Four posts hold the top plate of a racing quadcopter 30 mm above its lower deck. An M3 bolt enters each from below by 5 mm, and clamps a motor arm as well, whose lift pulls on it with up to 78 N; an M3 screw enters from above by 6 mm. A flat wall stands 3 mm from the post's axis. The top plate carries a 120 g camera, which at 10 g loads each post with 3 N, and the posts take knocks in crashes. They are in plain view and used outdoors. Every gram counts. 12,000 are needed a year.

A pull of 78 N is little for an M3 thread; what matters is a thread that survives repeated bolting and a post that doesn't bend in a tumble. Aluminium 6061-T6 does both at a third of steel's weight. It is a round part with a thread at each end, so it is turned from bar, tapped and anodised clear.

The diameter is 5.5 mm, which leaves 0.25 mm to the wall beside it. Each end is threaded 7.5 mm deep, more than either screw uses, with the drill running on to 10 mm for the tap. Between the threaded ends the post is waisted to 4.7 mm. That saves only about 0.2 g, but it comes in the same turning pass, and still leaves 1.1 mm of wall round the end of the drilling. Both ends are alike, so it can't be fitted upside down.

The model, in CadQuery:

```python
"""Standoff."""

import cadquery as cq

STANDOFF_H, STANDOFF_D, STANDOFF_WAIST, STANDOFF_END, STANDOFF_CONE, STANDOFF_EDGE = 30, 5.5, 4.7, 8.3, 0.8, 0.2
STANDOFF_THREAD, STANDOFF_DRILL = 7.5, 10


def section(points):
    """Half a section (radius, z), to be revolved."""
    return cq.Workplane("XZ").polyline(points).close()


r, waist, top = STANDOFF_D / 2, STANDOFF_WAIST / 2, STANDOFF_H
lower = [(0, 0), (r - STANDOFF_EDGE, 0), (r, STANDOFF_EDGE), (r, STANDOFF_END), (waist, STANDOFF_END + STANDOFF_CONE)]
bore = [(0, 0), (1.65, 0), (1.5, 0.15), (1.5, STANDOFF_THREAD), (1.25, STANDOFF_THREAD), (1.25, STANDOFF_DRILL), (0, STANDOFF_DRILL + 0.75)]  # M3
standoff = (
    section([*lower, *((x, top - z) for x, z in reversed(lower))])
    .revolve(360, (0, 0, 0), (0, 1, 0))
    .cut(section(bore).revolve(360, (0, 0, 0), (0, 1, 0)))
    .cut(section([(x, top - z) for x, z in bore]).revolve(360, (0, 0, 0), (0, 1, 0)))
)

result = standoff
```
